- One of two upright side plates that tie a drawbar clevis to a tractor's rear mounting plate. They also hold up the bar behind the fenders.
- Datum: x aft from the mounting plate's rear face, z up from its lower edge.
- Mounting plate: 72 mm high; the cheek's front edge is welded to it.
- Clevis: its flat side spans x = 111 to 153, z = 67 to 140, and is welded to the cheek's inner face.
- Fender bar: 32 mm wide, centred at x = 117, underside at z = 218, welded on top.
- Gear case cover: starts at z = 90, with bolt heads out to x = 19. Keep clear.
- Load: 625 N pulling aft, at up to z = 134.
- Mud and rain; 6,000 a year for both sides.

Everything this part joins lies in one upright plane, so it stays flat: 6 mm S235, laser-cut, with no bends. It is welded to its neighbours, and the whole hitch is then powder-coated.

The front edge uses the plate's full 72 mm for its weld. From there the cheek climbs aft to the clevis, under the gear case cover, and overlaps the clevis by 33 mm. A horn 26 mm wide rises behind the cover to the fender bar. Its inner corner has a 20 mm radius, since the bar shakes with the fenders.

The narrowest section on the way to the clevis is about 53 mm deep. The pull passes up to 84 mm above its middle: 625 x 84 = 52 N m, or 19 MPa of bending and 2 MPa of tension. That leaves plenty for jerks from a plough.

The model, in FreeCAD:

```python
"""Hitch cheek.

x runs forward and y up, both from the middle of the wheel axle.
The mounting plate's rear face is at x = -118, its lower edge at y = 68.
"""

import FreeCAD as App
import Part
from FreeCAD import Vector

END_PAD_X = 112
HITCH_T = 6
BAR_Z = 286
REAR_BAR_X = -235

front, rear = -END_PAD_X - HITCH_T, REAR_BAR_X - 13

# corners (x, y), or (x, y, radius) where they are rounded
corners = [(front, 68), (-135, 68, 10), (-232, 130, 10), (-262, 130, 6), (-262, 214, 6), (rear, 220, 6), (rear, BAR_Z), (rear + 26, BAR_Z),
           (rear + 26, 205, 20), (-150, 140, 10), (front, 140)]

outline = Part.makePolygon([Vector(c[0], c[1], 0) for c in corners + corners[:1]])
result = Part.Face(outline).extrude(Vector(0, 0, HITCH_T))
for x, y, radius in [c for c in corners if len(c) == 3]:
    corner = Vector(x, y, HITCH_T / 2)
    edges = [e for e in result.Edges if e.CenterOfMass.distanceToPoint(corner) < 1e-4]
    result = result.makeFillet(radius, edges)

Part.show(result)
```
